The hub of an outdoor breaker handle is a stack of seven layers, 26 mm thick in all: lever arm, disc, plate, gap, plate, disc, lever arm. Two of these parts hold it together and carry the lever's torque.
- Holes: 5.00 mm, reamed, in arms, discs and plates. A loose piece in the 3.4 mm gap has a 5.1 mm hole.
- The two parts stand 9.2 mm apart.
- Torque: 25 N m from each arm, in both directions, without play. When the lever is forced against an interlock, each part carries up to 2.9 kN between disc and plate.
- Water is hosed at the outer faces and must not creep in along the holes.
- Nothing may stand more than 3 mm outside the stack.
- They are fitted from one side, once, and never taken out. 20,000 a year.

Each arm's torque becomes a couple: 25 N m / 9.2 mm = 2.7 kN on each rivet. The 2.9 kN beside the plates is the worst: over a 5.02 mm shank it gives 147 MPa of shear, against a yield of about 260 for cold-drawn 304 wire.

An ordinary rivet fills its holes unevenly over 26 mm. I therefore head the blank cold and grind the shank to 5.02 mm, so that it presses into the reamed holes. The same tight fit takes up the play and closes the holes to water.

The head is 7.5 mm across and 1.2 mm high, which leaves 1.7 mm between neighbouring heads. The far end has a 2.8 mm bore and is rolled outward to 6.5 mm across and 1 mm high. That takes little force and does not swell the shank. The bore stops within the outer arm, so every shear plane is solid metal.

The model, in FreeCAD:

```python
"""Hub rivet."""

import math

import FreeCAD as App
import Part
from FreeCAD import Vector

BASE_W = 26
RIVET_SET_D = 6.5
RIVET_SET_H = 1
RIVET_BORE = 2.8
RIVET_D = 5.02
RIVET_HEAD_D, RIVET_HEAD_H = 7.5, 1.2


def quarter_arc(x, z, radius, start):
    """Quarter arc in the XZ plane about (x, z), from the start angle in degrees."""
    points = []
    for angle in (start, start + 45, start + 90):
        a = math.radians(angle)
        points.append(Vector(x + radius * math.cos(a), 0, z + radius * math.sin(a)))
    return Part.Arc(*points).toShape()


def rivet_section(d=RIVET_D):
    """Half section of the semi-tubular hub rivet: the head below, the hollow end above."""
    r, bore, top = d / 2, RIVET_BORE / 2, BASE_W + RIVET_SET_H
    outside = Part.makePolygon([
        Vector(0, 0, -RIVET_HEAD_H),
        Vector(RIVET_HEAD_D / 2 - 1, 0, -RIVET_HEAD_H),
        Vector(RIVET_HEAD_D / 2, 0, -RIVET_HEAD_H / 2),
        Vector(RIVET_HEAD_D / 2, 0, 0),
        Vector(r, 0, 0),
        Vector(r, 0, BASE_W),
        Vector(RIVET_SET_D / 2, 0, BASE_W),
        Vector(RIVET_SET_D / 2, 0, top - 0.8),
    ])
    outer_arc = quarter_arc(RIVET_SET_D / 2 - 0.8, top - 0.8, 0.8, 0)
    rim = Part.makeLine(Vector(RIVET_SET_D / 2 - 0.8, 0, top), Vector(bore + 0.6, 0, top))
    inner_arc = quarter_arc(bore + 0.6, top - 0.6, 0.6, 90)
    inside = Part.makePolygon([
        Vector(bore, 0, top - 0.6),
        Vector(bore, 0, BASE_W),
        Vector(0, 0, BASE_W - 0.4),
        Vector(0, 0, -RIVET_HEAD_H),
    ])
    edges = outside.Edges + [outer_arc, rim, inner_arc] + inside.Edges
    return Part.Face(Part.Wire(edges))


rivet = rivet_section().revolve(Vector(0, 0, 0), Vector(0, 0, 1), 360)

result = rivet
Part.show(result)
```
